Design the tie that links the top of a drone's arm to the frame plate inside its hull. It shares the bending of the arm's root: rotor thrust pushes it and a hard landing pulls it, with 170 N at most along its length.

Distances run outward from the body's axis, in mm. The frame plate is 2 thick; its underside is 17 above the arm's axis and bears on the tie. It has a 3.4 hole at 84.5, and a screw can be driven there only from above. The arm's clamp fills the space under the plate out to 79.5. Outside, a printed sleeve on the arm offers a seat 14 above the axis, 10.6 wide and ending at 139.3, with two vertical M3 through bolts at 124 and 133. In between, the tie passes an opening in the hull wall 10.6 wide, whose top is 17.3 above the axis, where a foam gasket closes round it. Rain outside. 80 a year, four to an aircraft.

The inner screw comes from above and nobody can hold a nut below it, so the strap itself must carry the thread. It fills the 3 mm between seat and plate, which gives M3 a thread one diameter long. I choose aluminium 7075 because it holds such a short thread better than softer grades.

The strap is a flat bar 59 × 10 × 3 mm, laser-cut, with 2 mm corner radii; the inner hole is then drilled and tapped. Last it is black anodised, because bare 7075 corrodes in rain, most of all against steel screws. Its width leaves 0.3 mm each side in the hull's opening, and its plain section there gives the gasket a simple shape to close on.

Two 3.4 mm holes take the outer bolts. At each of them 6.6 × 3 mm of metal remains, so 170 N gives 8.6 MPa. The thickness is set by the thread and the gap, not by the load. Two further 3 mm holes lie between the hull and the bolts.

The part in CadQuery (millimetres):

```python
"""Root strap. x runs outward from its inner end, 80 from the body's axis; z runs up from its underside, 14 above the arm's axis."""

import cadquery as cq

CLEAR_3 = 3.4
STRAP_FROM, STRAP_END, STRAP_W, STRAP_T = 80, 139, 10, 3
STRAP_BOLT_X, STRAP_SCREW_XS, STRAP_EYE_XS = 84.5, (124, 133), (111, 117)

strap = (
    cq.Workplane("XY")
    .box(STRAP_END - STRAP_FROM, STRAP_W, STRAP_T, centered=(False, True, False))
    .edges("|Z")
    .fillet(2)
)
top = cq.Workplane("XY", origin=(0, 0, STRAP_T))
strap = (
    strap.copyWorkplane(top)
    .pushPoints([(x - STRAP_FROM, 0) for x in STRAP_SCREW_XS])
    .hole(CLEAR_3)
    .copyWorkplane(top)
    .pushPoints([(x - STRAP_FROM, 0) for x in STRAP_EYE_XS])
    .hole(STRAP_T)
    .copyWorkplane(top)
    .pushPoints([(STRAP_BOLT_X - STRAP_FROM, 0)])
    .hole(3)  # M3
)

result = strap
```
